Between charges, the open end of a car charging connector must stay clean and dry. This part covers it, comes off with a thumb and stays on a strap. Datum: the connector's rim, z = 0, z toward the handle, flat side toward +y.
- Nose to cover: 59.4 mm across at the rim and 60.2 mm at z = 38.5, where the handle begins. Its flat lies 22.7 mm from the axis at the rim and 23.1 mm at z = 38.5. The rim has a 0.8 mm chamfer. Three windows for the car's locking bolt, 7 x 5 mm, go through the nose's wall at z = 18, one in the flat and one at each side (+x and -x). They must be covered too.
- Strap: 5 x 1.8 mm, running along z at y = -36. Its end has a barb 3.4 mm high, which must be pushed through once and then hold.
- It stays on when the connector is carried or dropped, and comes off with one cold or gloved hand.
- Air must escape as it goes on.
- -25 to +40 °C, sun, grit.
- 20,000 a year.

A soft cup can hold by its own stretch, so I need no catch. TPE stays flexible in the cold and can be injection moulded.

A tight fit all round would trap air and make the cap hard to push on. Instead the cup has 0.15 mm of play, and six ribs, 2.5 mm wide, stand in from it and pinch the nose by 0.5 mm. Air leaves between them. The floor of the cup stops on the rim. Its wall runs on to the handle, 18 mm past the locking windows, and so covers them. But water and fine grit can creep along the air gaps and through the windows to the contacts, so spray and dust are to be tried on samples. Pull-off force is to be tried on samples, cold and warm.

The round wall is 3.2 mm at the open edge and 2.4 mm near the rim. The end is dished by 0.5 mm, which leaves it 2.2 mm thick in the middle.

At the open edge a tab 13 mm wide and 3 mm thick reaches 39 mm from the axis on the flat side, for the thumb. Opposite it is an eye, 5.8 x 2.2 mm. The strap slides in it, and the 3.4 mm barb can't slip back.

The part in CadQuery (millimetres):

```python
"""Cap."""

import math

import cadquery as cq

WELL_D = 51.8
WELL_FLAT = 18.9
NOSE_WALL = 4
SHOULDER_Z = 38.5
CAP_WALL, CAP_END, CAP_DISH, CAP_NICK = 3, -2.7, 0.5, 35  # the end is dished inside a rim, which is nicked at that angle
CAP_PLAY, CAP_GRIP = 0.15, 0.5  # round the nose, where the air gets out; squeeze of the six ribs
TETHER_T = 1.8
TETHER_W = 5
LUG_Y = 36


def flatted(grow, z, rise=0):
    """The outline of the well at height z, grown by so much, and its flat by rise more."""
    radius = WELL_D / 2 + grow
    flat = WELL_FLAT + grow + rise
    # centre of the rounding, of radius 3 + grow, between the flat and the circle
    reach = WELL_D / 2 - 3
    y = WELL_FLAT + rise - 3
    x = math.sqrt(reach**2 - y**2)
    end_x, end_y = x * radius / reach, y * radius / reach
    return (
        cq.Workplane("XY", origin=(0, 0, z))
        .moveTo(-x, flat)
        .lineTo(x, flat)
        .tangentArcPoint((end_x, end_y), relative=False)
        .threePointArc((0, -radius), (-end_x, end_y))
        .tangentArcPoint((-x, flat), relative=False)
        .close()
        .val()
    )


def flatted_prism(grow, z, to, taper=0.6, rise=0):
    """That outline drawn from z to another height, where it is smaller."""
    shrink = abs(to - z) * math.tan(math.radians(taper))
    prism = cq.Solid.makeLoft([flatted(grow, z, rise), flatted(grow - shrink, to, rise)], True)
    return cq.Workplane(obj=prism)


nose = NOSE_WALL + 0.2
rib_grow = 2 * SHOULDER_Z * math.tan(math.radians(0.5))  # the ribs are wider at the cup's floor than at its open edge
ribs = (
    cq.Workplane("XY")
    .polarArray(WELL_D / 2, 0, 360, 6)
    .rect(WELL_D / 3 + rib_grow, 2.5 + rib_grow)
    .extrude(SHOULDER_Z, taper=0.5)
)
room = (
    flatted_prism(nose + CAP_PLAY, SHOULDER_Z, 0)
    .cut(ribs)
    .union(flatted_prism(nose - CAP_GRIP, SHOULDER_Z, 0))
)

nick = (
    cq.Workplane("XY", origin=(0, 0, CAP_END))
    .polarArray(WELL_D / 2 + 4, CAP_NICK, 360, 1)
    .rect(8, 10)
    .extrude(2 * CAP_DISH, taper=10)
)

# thumb tab, and the eye for the tether
tab = (
    cq.Workplane("XY", origin=(0, WELL_FLAT + 13, SHOULDER_Z))
    .rect(13, 15)
    .extrude(-3)
    .edges("|Z")
    .fillet(5)
)
eye = (
    cq.Workplane("XY", origin=(0, -LUG_Y, SHOULDER_Z))
    .rect(TETHER_W + 0.8, TETHER_T + 0.4)
    .extrude(-3)
)
lug = (
    cq.Workplane("XY", origin=(0, 1 - LUG_Y, SHOULDER_Z))
    .rect(TETHER_W + 5, 9)
    .extrude(-3)
    .edges("|Z")
    .fillet(2)
    .cut(eye)
)

cap = (
    flatted_prism(NOSE_WALL + CAP_WALL + 0.6, SHOULDER_Z, CAP_END, 1.8, rise=3.5)
    .faces("<Z")
    .edges()
    .fillet(2.5)
    .cut(flatted_prism(1.5, CAP_END, CAP_END + CAP_DISH, 30, rise=3.5))
    .cut(nick)
    .union(tab)
    .union(lug)
    .cut(room)
)

result = cap
```
